This cover keeps spray in over a roller brush, and people carry the 17 kg brush unit by a handle on it. Datum: the brush axis; u forward, w up, y along the brush from its middle.

- Brush: 170 across, 1,200 long. End plates have their outer faces at y ±618.
- A rear panel laps under the cover on a plane that falls 10 degrees forward: M5 at (u −61.5, w 110), y ±200, ±450.
- End plate tabs, same plane: M5 at (−28, 104) and (5.4, 98), y ±602.
- Handle, same plane: M8 at (−1.5, 99.6), y ±150, with room for gloved fingers below it. Its 22 mm bar stands 37 mm clear of the cover.
- A rubber flap hangs in front, 75 degrees down: seven 4 mm rivets at (87, 28), 190 apart.
- Water, sun, knocks. 240 a year.

Two planes are given, one falling at 10 degrees and one at 75, and something must join them over the brush. A sharp fold would put the corner 27 mm off the bristles. I roll the sheet to an inside radius of 76 mm instead, which follows the brush at about 14 mm or less and leaves no sharp corner at the front.

It is one blank of 2 mm 5052, 1,236 mm long to match the end plates, laser-cut with all its holes and then rolled. The long curve stiffens it along the brush, so it needs no ribs when the unit is lifted. Powder coat protects it and gives the colour.

Under the handle the sheet stays closed. The 37 mm under the bar is room enough for gloved fingers, which are about 30 mm thick at most. A window of 266 × 34 mm would give them more depth, but the bristles turn about 15 mm below it: fingers could reach the running brush, and spray would fly out. A rule that the handle is for a stopped machine only would not guard anyone. The flat lip in front is just long enough to take the flap's row of rivets.

CAD program (OpenSCAD, mm):

```openscad
// Hood.

$fn = 96;

CLEAR_5 = 5.5;
CLEAR_8 = 8.4;
RIVET_HOLE = 4.1;
HOOD_Y = 618;
HOOD_T = 2;
BACK_U = -96;
BACK_KNEE = 65;
SPRAY = 0;
TOP = 1;
LIP = 2;
FACETS = [[51, 72], [154, -10], [77, -75]];  // length from corner to corner, heading
BROW_R = 76;
BROW_ANGLE = FACETS[TOP][1] - FACETS[LIP][1];  // the hood is rolled from top to lip
BROW_RUN = BROW_R * tan(BROW_ANGLE / 2);
BROW_STEPS = 65;
HOOD_SCREWS = [-450, -200, 200, 450];
HANDLE_AT = 80;
HANDLE_SPAN = 300;
RIVETS = [for (k = [-3:3]) 190 * k];
FLAP_RIVET_AT = 61;
TAB_Y = HOOD_Y - 16;
START = 3;
CORNER_R = 4;
eps = 0.5;

function polar(start, length, heading) = start + length * [cos(heading), sin(heading)];

// where each facet starts: the back panel's outside, the hood's inside
function corner(facet) =
    facet == 0 ? [BACK_U, BACK_KNEE]
               : polar(corner(facet - 1), FACETS[facet - 1][0], FACETS[facet - 1][1]);

function facet_point(facet, along, out = 0) =
    polar(polar(corner(facet), along, FACETS[facet][1]), out, FACETS[facet][1] + 90);

function arc(centre, r, from, to, steps) =
    [for (i = [0:steps]) polar(centre, r, from + (to - from) * i / steps)];

// A place on the hood, z outward and x down the facet.
module on_facet(facet, along, y) {
    p = facet_point(facet, along);
    translate([p[0], y, p[1]])
        rotate([0, -FACETS[facet][1], 0])
            children();
}

module pierce(d, depth = 6) {
    cylinder(d = d, h = 2 * depth, center = true);
}

// The sheet's section, from the seam over the brow to the lip's edge.
module section() {
    centre = facet_point(TOP, FACETS[TOP][0] - BROW_RUN, -BROW_R);
    top_out = FACETS[TOP][1] + 90;
    lip_out = FACETS[LIP][1] + 90;
    polygon(concat(
        [facet_point(TOP, START), facet_point(TOP, START, HOOD_T)],
        arc(centre, BROW_R + HOOD_T, top_out, lip_out, BROW_STEPS),
        [facet_point(LIP, FACETS[LIP][0], HOOD_T), facet_point(LIP, FACETS[LIP][0])],
        arc(centre, BROW_R, lip_out, top_out, BROW_STEPS)
    ));
}

// What a rounded corner leaves of its square, with the arc's centre at the origin.
module corner_waste(r) {
    linear_extrude(4 * HOOD_T, center = true)
        difference() {
            square(r + eps);
            circle(r);
        }
}

difference() {
    rotate([90, 0, 0])
        linear_extrude(2 * HOOD_Y, center = true)
            section();

    // the lip's rounded corners
    for (side = [0, 1])
        mirror([0, side, 0])
            on_facet(LIP, FACETS[LIP][0] - CORNER_R, HOOD_Y - CORNER_R)
                corner_waste(CORNER_R);

    // the handle's screws; closed between them, to keep fingers off the brush
    for (y = [-HANDLE_SPAN / 2, HANDLE_SPAN / 2])
        on_facet(TOP, HANDLE_AT, y) pierce(CLEAR_8);

    // seam screws
    for (y = HOOD_SCREWS)
        on_facet(TOP, 19, y) pierce(CLEAR_5);

    // end tabs
    for (y = [-TAB_Y, TAB_Y], along = [53, 87])
        on_facet(TOP, along, y) pierce(CLEAR_5);

    // flap rivets
    for (y = RIVETS)
        on_facet(LIP, FLAP_RIVET_AT, y) pierce(RIVET_HOLE);
}
```
